Farm workers lift and carry a spray tank of 15 kg, full, by this part, often in wet gloves and sometimes with a jerk that doubles the load. It is fixed to the tank's two end faces, where M5 threaded inserts face outward, 217 mm apart from face to face and level with each other. Between them stands a screw lid of 128 mm, whose top is 44 mm above the inserts' axis; the lid must rise 14 mm to leave its neck, and then slide out sideways with the part in place. Rotor blades pass overhead, so nothing may stand more than 130 mm above the axis. Each aircraft has two tanks: 400 a year.

A hoop over the lid lifts the tank from both ends. I bend it from 14 × 2 mm tube of 6061, thick enough to hold in a glove.

Height follows from the lid. Raised by 14 mm, its top is 58 mm above the screws; the grip's underside is at 82 mm, so the lid slides out and fingers fit above it when it is shut. The top of the tube is at 96 mm, well under the blades.

- A jerk makes 15 × 9.81 × 2 = 294 N. Taken as a simple beam of 231 mm, the grip sees 17 N m, or 85 MPa on 199 mm³. T6 yields at 240.
- The legs' inner sides are 217 mm apart and bear on the inserts. One 5.5 mm hole through each takes an M5 screw.
- Two 38 mm bends are made in T4, and the tube is then aged to T6. Annealed tube won't do: ageing alone leaves it soft, yielding at about 55 MPa, and a jerk would bend the grip.

It is anodised, as spray runs over it.

The part in build123d (millimetres):

```python
"""Tank handle."""

from build123d import *

X = Vector(1, 0, 0)
CLEARANCE = {3: 3.4, 4: 4.5, 5: 5.5, 6: 6.6}


def facing(point, way, across=None):
    """A place whose z points that way."""
    return Location(Plane(point, x_dir=across, z_dir=way))


def drill(places, d, depth):
    add([Solid.make_cylinder(d / 2, depth).moved(place * Pos(Z=-depth)) for place in places], mode=Mode.SUBTRACT)


def bent(corners, radius, d, wall=0):
    """Tube or rod through these corners, with one bend radius."""
    with BuildPart() as piece:
        with BuildLine() as path:
            FilletPolyline(*corners, radius=radius)
        with BuildSketch(Plane(corners[0], z_dir=Vector(corners[1]) - Vector(corners[0]))):
            Circle(d / 2)
            if wall:
                Circle(d / 2 - wall, mode=Mode.SUBTRACT)
        sweep(path=path.line)
    return piece.part


TANK_FLOOR = 237
TANK_TOP = 520
TANK_ROWS = [(TANK_FLOOR, -178, 76, 108, 296, 28), (288, -178, 76, 108, 296, 28), (312, -178, 76, 81, 296, 28), (346, -178, 76, 81, 296, 28), (376, -178, 76, 81, 310, 28),
             (418, -178, 76, 81, 310, 28), (430, -178, 90, 81, 310, 20), (464, -178, 90, 81, 310, 20), (484, -136, 78, 128, 307, 3), (TANK_TOP, -136, 78, 174, 304, 3)]
HANDLE_Z = 500
HANDLE_TOP = 589
HANDLE_D = 14
HANDLE_HALF = (TANK_ROWS[-1][2] - TANK_ROWS[-1][1]) / 2 + 1.5 + HANDLE_D / 2
HANDLE = [(-HANDLE_HALF, 0, -9), (-HANDLE_HALF, 0, HANDLE_TOP - HANDLE_Z), (HANDLE_HALF, 0, HANDLE_TOP - HANDLE_Z), (HANDLE_HALF, 0, -9)]
HANDLE_R, HANDLE_WALL = 38, 2

with BuildPart() as handle:
    add(bent(HANDLE, HANDLE_R, HANDLE_D, HANDLE_WALL))
    drill([facing((HANDLE_HALF + HANDLE_D, 0, 0), X)], CLEARANCE[5], 2 * (HANDLE_HALF + HANDLE_D))

result = handle.part
```
